- Holds one wheel's motor and gear train in a toy robot. The left drive is the right one turned over, and one part must serve both.
- Datum: the axle, with z outward from the motor's front face and x toward the motor. All axes lie at y 0.
- Motor at x 33: 20.1 mm high, 15.1 mm across its flats, front boss 6.15 mm.
- Gear pins, 2 mm, at x 23 (from z 1) and x 12.5 (from z 2.4). Axle bush: 5 mm, seat z 0 to 3.2.
- Largest gear: 9.85 mm radius at x 0. Gears end below z 15; a cover closes the case at z 16, with two 2.2 mm tapping screws at (x −9.2, y −9.2) and (x 38.4, y 8).
- Two upright 2.6 mm screws at (x −17, z 11.3) and (x 19.5, z −4.6) into posts that end 1 mm below the axle's height.
- The chassis also has a cradle 12.1 mm below the axle, under the case, and a saddle under the motor's rear, with a stop 0.4 mm behind the motor.
- Loads: up to 150 N from struts 12.1 mm above the axle; 0.1 N m of wheel torque.
- 200,000 a year.

The motor, the inner bush and the pins' inner ends need true centres, so they share one ABS moulding, open on the outer side for loading by hand. It reaches 12 mm above and below the axle. That leaves about 0.6 mm round the largest gear inside a 1.5 mm wall, and lets the struts land on the case.

The motor pushes into a socket 9 mm deep. Only the deepest 2.9 mm grip it; the rest flares by 2° as a lead-in. The flats take the motor's torque and the chassis' stop keeps it from backing out, so it needs no screws.

The two fixing ears are 2 mm thick and centred on the axle's plane. Turned over, they land on the same posts, which is what lets one part serve both sides. They stand 36.5 mm apart, so 0.1 N m loads each with only 2.7 N. Their holes run across the mould's pull and need two slides. Pin and bush seats stand on bosses with small lead-ins.

The part in CadQuery (millimetres):

```python
"""Gear case."""

import math
import cadquery as cq

THIN = 1.6
RIB_DRAFT = 0.6
CLEAR = 2.9
SMALL_BOSS = 4.6
SMALL_PILOT = 1.75
MODULE = 0.5
STAGES = [(10, 30), (10, 32), (12, 38)]  # teeth, from the motor on: 30.4 to 1
SECOND_X = MODULE * sum(STAGES[2]) / 2
FIRST_X = SECOND_X + MODULE * sum(STAGES[1]) / 2
MOTOR_X = FIRST_X + MODULE * sum(STAGES[0]) / 2
MOTOR_D = 20.1
MOTOR_FLATS = 15.1
MOTOR_BOSS = 6.15
MOTOR_SOCKET, MOTOR_SEAT = 9, 2.9
CASE_R, CASE_H, CASE_END = 12, 16, MOTOR_X + 9.6
CASE_SCREWS, CASE_EARS, EAR_T = [(-9.2, -9.2), (38.4, 8)], [(-17, 11.3), (19.5, -4.6)], 2  # the ears' holes in x and z
FIRST_Z = 3.2
SECOND_Z = 7.4
PIN_D = 2
PIN_Z = (1, 2.4)
BUSH_D = 5
BUSH_L = 3.2
LIGHT_GRIP = 0.02


def slope(angle):
    return math.tan(math.radians(angle))


def rib(x0, x1, y0, y1, root, tip, angle=RIB_DRAFT):
    """A drafted block with these sizes at its tip."""
    grow = abs(tip - root) * slope(angle)
    return (
        cq.Workplane("XY", origin=((x0 + x1) / 2, (y0 + y1) / 2, root))
        .rect(abs(x1 - x0) + 2 * grow, abs(y1 - y0) + 2 * grow)
        .extrude(tip - root, taper=angle)
    )


def post(x, y, d, root, tip, angle=RIB_DRAFT):
    """A drafted round post, or the pin that cores a hole, of diameter d at its tip."""
    height = abs(tip - root)
    return cq.Solid.makeCone(
        d / 2 + height * slope(angle), d / 2, height, cq.Vector(x, y, root), cq.Vector(0, 0, math.copysign(1, tip - root))
    )


def lead_in(x, y, d, mouth, way, size=0.3):
    """The chamfer at the mouth of a hole that runs from height mouth along way (1 or -1)."""
    return post(x, y, d, mouth, mouth + way * size, 45)


def pilot(x, y, d, mouth, end):
    """The drafted hole for a tapping screw, of diameter d at 3 mm from its mouth."""
    return post(x, y, d - 2 * (abs(end - mouth) - 3) * slope(RIB_DRAFT), mouth, end)


def case_outline(grow=0.0):
    outline = (
        cq.Sketch()
        .rect(CASE_END + CASE_R + 2 * grow, 2 * (CASE_R + grow))
        .vertices(">X")
        .fillet(7 + grow)
        .reset()
        .vertices("<X")
        .fillet(3 + grow)
        .reset()
    )
    return cq.Workplane("XY", origin=((CASE_END - CASE_R) / 2, 0, CASE_H)).placeSketch(outline)


def motor_outline(grow=0.0, z=0.0):
    r, x = MOTOR_D / 2 + grow, MOTOR_FLATS / 2 + grow
    y = math.sqrt(r**2 - x**2)
    return (
        cq.Workplane("XY", origin=(MOTOR_X, 0, z))
        .moveTo(x, -y)
        .lineTo(x, y)
        .threePointArc((0, r), (-x, y))
        .lineTo(-x, -y)
        .threePointArc((0, -r), (x, -y))
        .close()
    )


case = (
    case_outline()
    .extrude(-CASE_H, taper=RIB_DRAFT)
    .union(motor_outline(1.5).extrude(-MOTOR_SOCKET, taper=RIB_DRAFT))
    .cut(case_outline(-1.5).extrude(THIN - CASE_H, taper=RIB_DRAFT))
    .cut(motor_outline(-LIGHT_GRIP).extrude(-MOTOR_SEAT))
)

# it flares from the seat, as a lead-in
flare = (MOTOR_SOCKET - MOTOR_SEAT) * slope(2)
socket = cq.Solid.makeLoft(
    [motor_outline(-LIGHT_GRIP, -MOTOR_SEAT).val(), motor_outline(flare - LIGHT_GRIP, -MOTOR_SOCKET).val()], True
)
case = case.cut(cq.Workplane(obj=socket))

for (x, z), wall, root in zip(CASE_EARS, (1 - CASE_R, MOTOR_X - MOTOR_FLATS / 2 - 1), (CASE_H, 0)):
    case = case.union(
        rib(wall, x + math.copysign(3.6, x - wall), 0.08 - EAR_T / 2, EAR_T / 2 - 0.08, root, z - 3.6, 0.55)
    )
case = case.cut(cq.Workplane("XZ").pushPoints(CASE_EARS).circle(CLEAR / 2).extrude(EAR_T, both=True))

for x, y in CASE_SCREWS:
    case = case.union(cq.Workplane(obj=post(x, y, SMALL_BOSS, 1, CASE_H)))
    case = case.cut(cq.Workplane(obj=pilot(x, y, SMALL_PILOT, CASE_H, 3)))

for x, gear, pin in zip((FIRST_X, SECOND_X), (FIRST_Z, SECOND_Z), PIN_Z):
    case = case.union(cq.Workplane(obj=post(x, 0, 4.4, 1, gear - 0.6)))
    case = case.cut(cq.Workplane(obj=post(x, 0, PIN_D, gear, pin)))
    case = case.cut(cq.Workplane(obj=lead_in(x, 0, PIN_D, gear - 0.6, -1, 0.2)))

case = (
    case.union(cq.Workplane(obj=post(0, 0, BUSH_D + 2.8, 1, BUSH_L)))
    .cut(cq.Workplane("XY").circle((BUSH_D - LIGHT_GRIP) / 2).extrude(BUSH_L))
    .cut(cq.Workplane(obj=lead_in(0, 0, BUSH_D - LIGHT_GRIP, BUSH_L, -1)))
    .cut(cq.Workplane("XY", origin=(MOTOR_X, 0, 0)).circle((MOTOR_BOSS + 0.1) / 2).extrude(THIN))
)

result = case
```
